A battery rides in a clear equipment box on a wearer's back, and it needs a shelf. The box must stay see-through, since visitors look inside.

Datum: the point under the battery's middle; x across, y toward the box's front wall.
- Battery: 155 × 75 × 45 mm, 1.08 kg, lying flat.
- A 25 mm wide, 1.5 mm thick strap goes round battery and shelf at x = 0, in the y direction.
- Box sides: inner faces at x = ±82. Front wall: inner face at y = 39.5. All are clear acrylic that can be cemented.
- The lid is at y = -49.5 and comes off. Power leads run up just inside it, and need 10 mm.

Walking and sitting down jolt the box; allow three times the battery's weight. Quantity: ten a year.

To cement well to the box and stay clear, the shelf is acrylic too, laser-cut from 6 mm sheet. It measures 164 × 77 mm and is cemented along three edges: both sides and the front wall. The rear edge ends at y = -37.5, level with the battery, and leaves 12 mm to the lid for the leads.

The strap needs a way past the front wall, so a notch 28 wide and 3.5 deep is cut there. A shallower one, 1.5 mm, keeps the strap from sliding sideways at the rear.

Two windows, 52 × 50 with 12 mm corners, take out weight and leave a 40 mm rib under the strap. At a window 27 mm of width remains. Taken as a beam held only at its ends, 32 N × 164 / 8 = 656 N mm on 162 mm³ gives 4 MPa, which is low for acrylic.

The part in CadQuery (millimetres):

```python
"""Box shelf. Origin under the battery's middle; the strap lies in its two notches."""

import cadquery as cq

WEB_NARROW = 25
WEB_T = 1.5
BOX_W = 176
SIDE_T = 6
BATTERY = (155, 75, 45)
STRAP_GAP = 2
SHELF_WINDOWS = (46, 52, 50)
SIDES = (1, -1)
BOX_IN = BOX_W - 2 * SIDE_T


def window_pair(x, width, height):
    return (
        cq.Workplane("XY")
        .pushPoints([(x, 0), (-x, 0)])
        .rect(width, height)
        .extrude(SIDE_T)
        .edges("|Z")
        .fillet(12)
    )


notches = (
    cq.Workplane("XY")
    .pushPoints([(0, side * (BATTERY[1] / 2 + STRAP_GAP)) for side in SIDES])
    .rect(WEB_NARROW + 3, 2 * (STRAP_GAP + WEB_T))
    .extrude(SIDE_T)
    .edges("|Z")
    .fillet(1)
)

shelf = (
    cq.Workplane("XY")
    .center(0, STRAP_GAP / 2)
    .rect(BOX_IN, BATTERY[1] + STRAP_GAP)
    .extrude(SIDE_T)
    .cut(notches)
    .cut(window_pair(*SHELF_WINDOWS))
)

result = shelf
```
